A welding torch hangs beside a robot's last axis on a short steel bar, and this part grips the fixed end. It sits on a stub of phenolic laminate, 26 mm in diameter and straight for 20 mm, under a 34 mm collar. The bar leaves at right angles, half-way down the stub. Its end is threaded M10, goes in 11.5 mm from a lock nut that bears 44 mm from the stub's axis, and has a 3 mm cross hole 6 mm from its tip, made together with this part's. Torch and holder weigh about 1 kg, 149 mm out. The torch must be adjustable round the stub but may not twist about the bar. Yearly number: 300.

The torch has to swing round the stub and then stay put, so I use a slit collar with a pinch screw. It is milled from 6061, light at the end of the arm and quick to cut at this number.

The collar is 20 mm high, using all of the straight stub, with a 26 mm bore and a 5 mm wall. Two ears with a 2 mm slit take one M5 screw, clear in one ear and threaded in the other. At 5.7 N m it pulls with about 5.7 kN; with friction of 0.15 the grip is about 0.15 × 5,700 × 0.026 = 22 N m. The torch asks 1.5 N m, and the full height spreads the pressure on the laminate.

Opposite the ears, a 20 mm wide tail reaches out to 44 mm, where the lock nut bears. Its M10 thread is 14 mm deep for the bar's 11.5. A thread alone could turn, so a reamed 3 mm hole crosses the tail 5.5 mm from its end, in line with the bar's, for a pin. The two are drilled and reamed in one go, with the bar screwed in and its nut tight: made apart, they could miss each other by up to 0.4 mm along the bar, as nothing sets where a thread starts.

The part in build123d (millimetres):

```python
"""Bar clamp."""

import math
from typing import NamedTuple
from build123d import *

UP = (0, 0, 1)
FRONT = (-1, 0, 0)
LEFT = (0, -1, 0)
FROM_TOP = (Align.CENTER, Align.CENTER, Align.MAX)
PITCH = {3: 0.5, 4: 0.7, 5: 0.8, 6: 1, 8: 1.25, 10: 1.5, 12: 1.75, 16: 2}
CLEAR = {3: 3.4, 4: 4.5, 5: 5.5, 6: 6.6, 8: 9, 10: 11, 12: 13.5, 16: 18}
LEAD_IN = 0.5


class Holes(NamedTuple):
    """Like holes. kind: drilled, flat (counterbore, spot face), tapped, reamed, gauge (reamed to its floor, in a jig) or bored; way points out of the metal."""
    points: list
    way: tuple
    d: float
    depth: float
    kind: str = "drilled"
    through: bool = False


TORCH_D = 27
STUB_D = 26
BAR_D = 10
BAR_PIN, BAR_PIN_IN = (3, 20), 5.5  # a cross pin through this clamp's tail keeps it from turning on the bar


class Clamp(NamedTuple):
    """A slit collar: the ears lie toward +x, the tail toward -x."""
    bore: float
    outside: float
    height: float
    ear: float
    screw: int
    tail: float
    tail_y: tuple


BAR_CLAMP = Clamp(STUB_D, 36, 20, 32, 5, 44, (-10, 10))
GUIDE_CLAMP = Clamp(TORCH_D, 35, 10, 31, 4, 38, (-4, 4))
EAR_W, SLIT = 16, 2


def at(point, way=UP, turn=0):
    """A place whose z axis points along way, turned about it."""
    return Plane(point, x_dir=(0, 1, 0) if way[0] and not way[2] else (1, 0, 0) if not way[0] else (way[2], 0, -way[0]), z_dir=way).location * Rot(0, 0, turn)


def cut(*groups):
    """Holes; threads are plain, with the tap drill three pitches deeper, and bores have a lead-in."""
    for h in groups:
        with Locations(*[at(p, h.way) for p in h.points]):
            with Locations((0, 0, 1)):
                Cylinder(h.d / 2, h.depth + 1 + h.through, align=FROM_TOP, mode=Mode.SUBTRACT)
            if h.kind == "tapped" and not h.through:
                Cylinder(tap_drill(h.d) / 2, h.depth + 3 * PITCH[h.d], align=FROM_TOP, mode=Mode.SUBTRACT)
            if h.kind == "reamed" and not h.through:
                Cylinder(h.d / 2 - 0.1, h.depth + 1, align=FROM_TOP, mode=Mode.SUBTRACT)
            if h.kind == "bored":
                Cone(h.d / 2, h.d / 2 + LEAD_IN, LEAD_IN, align=FROM_TOP, mode=Mode.SUBTRACT)


def tap_drill(d):
    return round(d - PITCH[d] + 0.01, 1)


def clamp_outline(c):
    with BuildSketch() as plan:
        Circle(c.outside / 2)
        Rectangle(c.ear, EAR_W, align=(Align.MIN, Align.CENTER))
        with Locations((0, c.tail_y[0])):
            Rectangle(c.tail, c.tail_y[1] - c.tail_y[0], align=(Align.MAX, Align.MIN))
        fillet([v for v in plan.vertices() if abs(math.hypot(v.X, v.Y) - c.outside / 2) < 1e-6 and abs(v.Y) > 1], 4.5)
        fillet([v for v in plan.vertices() if min(abs(v.X - c.ear), abs(v.X + c.tail)) < 1e-6], 2)
    return plan.face()


def clamp_holes(c):
    """The pinch screw's clearance and thread, then the tail's thread and its cross pin's hole."""
    x = c.ear - c.screw - 1.5
    tail = [Holes([(-c.tail, 0, 0)], FRONT, BAR_D, 14, "tapped"), Holes([(BAR_PIN_IN - c.tail, c.tail_y[0], 0)], LEFT, BAR_PIN[0], BAR_PIN[1], "reamed", True)]
    if c is GUIDE_CLAMP:
        tail = [Holes([(6 - c.tail, c.tail_y[0], 0)], LEFT, 4, c.tail_y[1] - c.tail_y[0], "tapped", True)]
    return Holes([(x, -EAR_W / 2, 0)], LEFT, CLEAR[c.screw], (EAR_W - SLIT) / 2, through=True), Holes([(x, SLIT / 2, 0)], LEFT, c.screw, (EAR_W - SLIT) / 2, "tapped", True), *tail


c = BAR_CLAMP

with BuildPart() as collar:
    extrude(Plane.XY.offset(-c.height / 2) * clamp_outline(c), c.height, dir=UP)
    cut(Holes([(0, 0, c.height / 2)], UP, c.bore, c.height, "bored", True), *clamp_holes(c))
    Box(c.ear, SLIT, c.height, align=(Align.MIN, Align.CENTER, Align.CENTER), mode=Mode.SUBTRACT)

result = collar.part
```
